At the tail of a quadcopter one piece holds two antennas and should give way in a crash. It sits on two posts, 20 mm apart and 35 mm high, 6 mm thick at the ends and 5 mm from 6 to 29 mm up, and is pushed on from above by hand. From the point midway between them on the deck, an SMA socket's face is centred 15.3 mm behind and 24.8 mm up, its axis rising rearward at 33 degrees; the socket has a 6.35 mm thread and an 8 mm hexagon. A dipole's crosswise hub, 4.6 mm thick and 39 mm long, lies 17.5 mm behind and 4 mm below. The deck ends 4.5 mm behind the posts' axes, and a top plate lies on the posts. Two thin coaxial cables pass between the posts. The video antenna pulls with about 0.05 N m at full thrust, when the aircraft carries only its battery. Volume: 10,000 a year.

Grip, snap and give all ask for a soft material, so the mount is moulded in TPU.

Two sleeves, 27 mm high, go over the posts. Their bores clear the thick ends. Three ribs in each close to 5.9 mm on the post's 6 mm foot and end in pips that settle on the waist. I estimate 50 N to push the mount on, still to be tried. A rear rib runs 2 mm higher, up to the post's upper shoulder, so the mount can't ride up.

The socket passes through a 2.5 mm wall with a 6.8 mm hole. Behind it the sides of the cable space stand 8.1 mm apart and keep the hexagon from turning.

Two legs end in clips for the dipole. They have a 4.4 mm bore, a 3.8 mm mouth and a sloped lead-in, open to the rear. Blind holes from below core out the thick sides so that they sink less. Behind each hole a lump some 7 mm thick is left beside the socket, and will still sink. Before the mould is cut, each side needs a second blind hole there, 3 mm wide, 7.6 mm from the middle and 13.8 mm behind the posts' axes, up to 21 mm above the deck; it leaves walls of 2 mm around it. The first holes must end 2 mm higher, at 27.5 mm above the deck, because the head over them is 6.5 mm thick. Some 5.5 mm then stays above the holes, and may still sink a little.

CAD program (FreeCAD, mm):

```python
"""Tail mount. The point midway between the posts on the deck is at (0, 101, 20); +y is rearward, +z up."""

import math
import FreeCAD as App
import Part
from FreeCAD import Vector

FOOT_T = 10
ARM_T = 7
DECK_T = 3
POST_H = 35
ARM_Z = FOOT_T
ARM_TOP = ARM_Z + ARM_T
DECK_TOP = ARM_TOP + DECK_T
TOP_Z = DECK_TOP + POST_H


def pair(x, y):
    return [(x, y), (-x, y)]


POST_D = 6
POST_WAIST = 5
POST_END = 6
REAR_POSTS = pair(10, 101)
SMA_AT = (0, 116.3, 44.8)
SMA_RISE = 33
SMA_HOLE = 6.8
SMA_HEX = 8
SMA_WALL = 2.5
MOUNT_SLEEVE_D, MOUNT_SLEEVE_H, MOUNT_TOP, MOUNT_ROOM_W, MOUNT_HEAD_W, MOUNT_HEAD_BACK, MOUNT_CHIN = 9.4, 27, 52, 10.4, 16, 3.5, 7
MOUNT_DRAFT, SMA_SEAT, SMA_HEX_PLAY, DIPOLE_GRIP = 0.7, 10, 0.1, 0.2
MOUNT_CORE_AT, MOUNT_CORE_D, MOUNT_CORE_TOP = (9, 109), 4.2, 45.5
MOUNT_BORE, MOUNT_RIBS, MOUNT_RIB_W, MOUNT_GRIP, MOUNT_RIB_LAND, MOUNT_RIB_RAMP = (7, 6.5), 3, 0.6, 0.1, 0.6, 1.2
DIPOLE_AT = (0, 118.5, 16)
DIPOLE_HUB_D = 4.6
DIPOLE_HUB_L = 39
DIPOLE_CLIP_X, DIPOLE_CLIP_W, DIPOLE_CLIP_D, DIPOLE_CLIP_MOUTH, DIPOLE_LEG_H, DIPOLE_LEG_ROOT = 14, 6.4, 9, 3.8, 12.5, (1, 4.6)


def mirrored(half):
    """The whole outline from its +x side."""
    return half + [(-x, *rest) for x, *rest in reversed(half)]


def polygon(points):
    """A closed wire with sharp corners."""
    return Part.makePolygon([Vector(*p) for p in points + points[:1]])


def outline(corners):
    """A face with straight sides and an arc at each corner (x, y, z, radius)."""
    arcs, ends = [], []
    for before, corner, after in zip(corners[-1:] + corners[:-1], corners, corners[1:] + corners[:1]):
        at, radius = Vector(*corner[:3]), corner[3]
        back, on = (Vector(*before[:3]) - at).normalize(), (Vector(*after[:3]) - at).normalize()
        half = back.getAngle(on) / 2
        start, end = at + back * (radius / math.tan(half)), at + on * (radius / math.tan(half))
        ends.append((start, end))
        if radius:
            middle = at + (back + on).normalize() * (radius / math.sin(half) - radius)
            arcs.append(Part.Arc(start, middle, end).toShape())
        else:
            arcs.append(None)
    edges = []
    for arc, a, b in zip(arcs, ends, ends[1:] + ends[:1]):
        if arc:
            edges.append(arc)
        edges.append(Part.LineSegment(a[1], b[0]).toShape())
    return Part.Face(Part.Wire(edges))


def drafted(points, way):
    """A convex outline extruded along way, its sides leaning in by the draft."""
    inset = way.Length * math.tan(math.radians(MOUNT_DRAFT))
    far = []
    for before, corner, after in zip(points[-1:] + points[:-1], points, points[1:] + points[:1]):
        at = Vector(*corner)
        back, on = (Vector(*before) - at).normalize(), (Vector(*after) - at).normalize()
        half = back.getAngle(on) / 2
        far.append(tuple(at + (back + on).normalize() * (inset / math.sin(half)) + way))
    return Part.makeLoft([polygon(points), polygon(far)], True, True)


def sma_plane():
    """The face that the antenna socket stands on: local y runs down it, local z along the antenna."""
    return App.Placement(Vector(*SMA_AT), App.Rotation(Vector(1, 0, 0), SMA_RISE - 90))


def dipole_leg(way):
    """From the mount's side down to a clip."""
    (x, y), (_, dipole_y, dipole_z) = REAR_POSTS[0], DIPOLE_AT
    wires = []
    for px, py, pz, w, h in [
        (way * (x + DIPOLE_LEG_ROOT[0]), y + DIPOLE_LEG_ROOT[1], DECK_TOP + 0.1 + DIPOLE_LEG_H / 2, DIPOLE_CLIP_W, DIPOLE_LEG_H),
        (way * DIPOLE_CLIP_X, dipole_y, dipole_z, DIPOLE_CLIP_W - 0.4, DIPOLE_CLIP_D - 0.8),
    ]:
        wires.append(polygon([(px - w / 2, py, pz - h / 2), (px + w / 2, py, pz - h / 2),
                              (px + w / 2, py, pz + h / 2), (px - w / 2, py, pz + h / 2)]))
    return Part.makeLoft(wires, True, False)


def socket_room():
    """A slot for the cables, whose sides keep the antenna socket's hexagon from turning"""
    y, side = REAR_POSTS[0][1], (SMA_HEX + SMA_HEX_PLAY) / 2
    low, high = (sma_plane().multVec(Vector(0, way * SMA_SEAT / 2, -SMA_WALL)) for way in (1, -1))
    draft = (low.y - y) * math.tan(math.radians(MOUNT_DRAFT))
    profile = polygon([(-SMA_HEX, y, DECK_TOP), (-SMA_HEX, low.y, DECK_TOP), (-SMA_HEX, low.y, low.z),
                       (-SMA_HEX, high.y, high.z), (-SMA_HEX, y, high.z + draft)])
    plan = polygon(mirrored([(side + draft, y, 0), (side, low.y, 0)]))
    room = Part.Face(profile).extrude(Vector(2 * SMA_HEX, 0, 0))
    return room.common(Part.Face(plan).extrude(Vector(0, 0, TOP_Z)))


def sleeve_bore():
    foot, waist, wall, top = (POST_D - MOUNT_GRIP) / 2, POST_WAIST / 2, MOUNT_BORE[0] / 2, MOUNT_SLEEVE_H
    section = [(wall, 0), (foot, 1), (foot, top - MOUNT_RIB_LAND - MOUNT_RIB_RAMP), (waist, top - MOUNT_RIB_LAND), (waist, top), (wall + 0.5, top), (wall + 0.5, 0)]
    rib = Part.Face(polygon([(r, -MOUNT_RIB_W / 2, z) for r, z in section])).extrude(Vector(0, MOUNT_RIB_W, 0))
    bore = Part.makeCone(wall, MOUNT_BORE[1] / 2, top)
    for k in range(MOUNT_RIBS):
        bore = bore.cut(rib.rotated(Vector(0, 0, 0), Vector(0, 0, 1), 90 + 360 * k / MOUNT_RIBS))
    return bore


def mount_core():
    """A blind hole from below in each thick side of the mount"""
    core = Part.makeCone(MOUNT_CORE_D / 2 + MOUNT_CORE_TOP * math.tan(math.radians(MOUNT_DRAFT)), MOUNT_CORE_D / 2, MOUNT_CORE_TOP)
    return core.makeFillet(1.5, [e for e in core.Edges if e.BoundBox.ZMin > MOUNT_CORE_TOP - 0.01])


def mount_side():
    """The mount's body seen from the side."""
    y, sleeve_top = REAR_POSTS[0][1], DECK_TOP + MOUNT_SLEEVE_H
    chin, brow = (sma_plane().multVec(Vector(0, down, 0)) for down in (MOUNT_CHIN, (SMA_AT[2] - MOUNT_TOP) / math.cos(math.radians(SMA_RISE))))
    return outline([(0, y, DECK_TOP, 0), (0, y + MOUNT_SLEEVE_D / 2, DECK_TOP, 0), (0, y + 9.5, DECK_TOP + 7, 0), (0, chin.y, chin.z, 1.5), (0, brow.y, MOUNT_TOP, 1.5),
                    (0, y + MOUNT_HEAD_BACK, MOUNT_TOP + 0.15, 0), (0, y + MOUNT_HEAD_BACK, sleeve_top, 0), (0, y, sleeve_top, 0)])


(x, y), r, chin = REAR_POSTS[0], MOUNT_SLEEVE_D / 2, sma_plane().multVec(Vector(0, MOUNT_CHIN, 0))
sleeve_top, (_, dipole_y, dipole_z), side = DECK_TOP + MOUNT_SLEEVE_H, DIPOLE_AT, mount_side()
plan = [(x + r - 0.2, y, 0, 0), (x + r - 0.7, y + 10, 0, 2), (MOUNT_HEAD_W / 2, chin.y + 1, 0, 0)]
front = [(x + r + 1, y, DECK_TOP - 1), (x + r + 1, y, sleeve_top - 1.7), (MOUNT_HEAD_W / 2, y, MOUNT_TOP + 0.7)]
legs, room, bore, core = [dipole_leg(way) for way in (1, -1)], socket_room(), sleeve_bore(), mount_core()

mount = side.translated(Vector(-(x + r), 0, 0)).extrude(Vector(2 * (x + r), 0, 0))
mount = mount.common(outline(mirrored(plan)).extrude(Vector(0, 0, TOP_Z)))
mount = mount.common(drafted(mirrored(front), Vector(0, MOUNT_SLEEVE_H, 0)))
sleeves = [Part.makeCylinder(r, MOUNT_SLEEVE_H, Vector(px, py, DECK_TOP)) for px, py in REAR_POSTS]
clips = [Part.makeCylinder(DIPOLE_CLIP_D / 2, DIPOLE_CLIP_W, Vector(px - DIPOLE_CLIP_W / 2, dipole_y, dipole_z), Vector(1, 0, 0))
         for px in (DIPOLE_CLIP_X, -DIPOLE_CLIP_X)]
mount = mount.fuse(sleeves).fuse(legs).fuse(clips).removeSplitter()

hub_x = -DIPOLE_HUB_L / 2
mount = mount.cut(Part.makeCylinder((DIPOLE_HUB_D - DIPOLE_GRIP) / 2, DIPOLE_HUB_L, Vector(hub_x, dipole_y, dipole_z), Vector(1, 0, 0)))
mount = mount.cut(Part.makeBox(DIPOLE_HUB_L, DIPOLE_CLIP_D, DIPOLE_CLIP_MOUTH, Vector(hub_x, dipole_y, dipole_z - DIPOLE_CLIP_MOUTH / 2)))
# the clips' lead-in, 35 degrees a side
lead_y = dipole_y + DIPOLE_CLIP_D / 2 * math.tan(math.radians(55))
lead_in = polygon([(hub_x, dipole_y, dipole_z), (hub_x, lead_y, dipole_z - DIPOLE_CLIP_D / 2), (hub_x, lead_y, dipole_z + DIPOLE_CLIP_D / 2)])
mount = mount.cut(Part.Face(lead_in).extrude(Vector(DIPOLE_HUB_L, 0, 0)))

mount = mount.cut(room)
mount = mount.cut(Part.makeCylinder(MOUNT_ROOM_W / 2, POST_H, Vector(0, y, DECK_TOP)))
sma = sma_plane()
mount = mount.cut(Part.makeCylinder(SMA_HOLE / 2, 2 * SMA_WALL, sma.multVec(Vector(0, 0, -SMA_WALL)), sma.Rotation.multVec(Vector(0, 0, 1))))
for px, py in REAR_POSTS:
    mount = mount.cut(bore.translated(Vector(px, py, DECK_TOP)))
# the rear rib runs on to the post's shoulder, so the mount can't ride up
for px, py in REAR_POSTS:
    mount = mount.fuse(Part.makeBox(MOUNT_RIB_W, MOUNT_HEAD_BACK, POST_H - POST_END - MOUNT_SLEEVE_H,
                                    Vector(px - MOUNT_RIB_W / 2, py + POST_WAIST / 2, sleeve_top)))
mount = mount.removeSplitter()
for px, py in pair(*MOUNT_CORE_AT):
    mount = mount.cut(core.translated(Vector(px, py, 0)))

result = mount.removeSplitter()
Part.show(result)
```
